- A furnace door of about 170 kg hangs by two lugs on one upright pin and swivels 2° each way to find its seat. This part is the bearing in each lug.
- Lug: steel, 19.05 mm thick, bored 38.1 mm; the lugs' middles are 279 mm apart.
- Pin: ground steel, 31.69 mm.
- A thrust washer under the lower lug carries the weight and runs flat against the lug's face, so nothing may stand out there.
- Sideways load: the door's weight acts 180 mm from the pin, which gives 1,670 × 180 / 279 = 1.1 kN on each bearing.
- Indoors, slow and rare movement, little care.
- 24 a year.

With 2° of swivel and 1.1 kN, a plain bush is enough: 1,100 / (31.7 × 19.05) = 1.8 MPa. A rolling bearing would rock on the same few spots.

Phosphor bronze runs against the ground steel pin without seizing if grease is forgotten. The bush is turned and bored from bar in one chucking, so bore and outside are concentric and the two lugs stay in line.

The outside is 38.15 mm, 0.05 over the lug's bore, and is pressed in. The bore is 31.80, which gives 0.11 mm on the pin before pressing; the press fit closes part of that. A 1 mm chamfer at one end leads the bush into the lug.

It is exactly as long as the lug is thick and has no flange, so the thrust washer can lie flat.

CAD program (build123d, mm):

```python
"""Lug bush."""

from build123d import *

T19 = 19.05
PIVOT_D = 31.75
LUG_BORE = 38.1


def turned(*points, mode=Mode.ADD):
    """Revolves a profile of (diameter, z) about z."""
    with BuildSketch(Plane.XZ) as profile:
        Polygon(*[(d / 2, z) for d, z in points], align=None)
    revolve(profile.sketch, Axis.Z, mode=mode)


def sleeve(d, bore, z0, z1, lead=0.5):
    """A turned ring, chamfered at its top."""
    turned((bore, z0), (d, z0), (d, z1 - lead), (d - 2 * lead, z1), (bore, z1))


with BuildPart() as bush:
    sleeve(LUG_BORE + 0.05, PIVOT_D + 0.05, 0, T19, 1)

result = bush.part
```
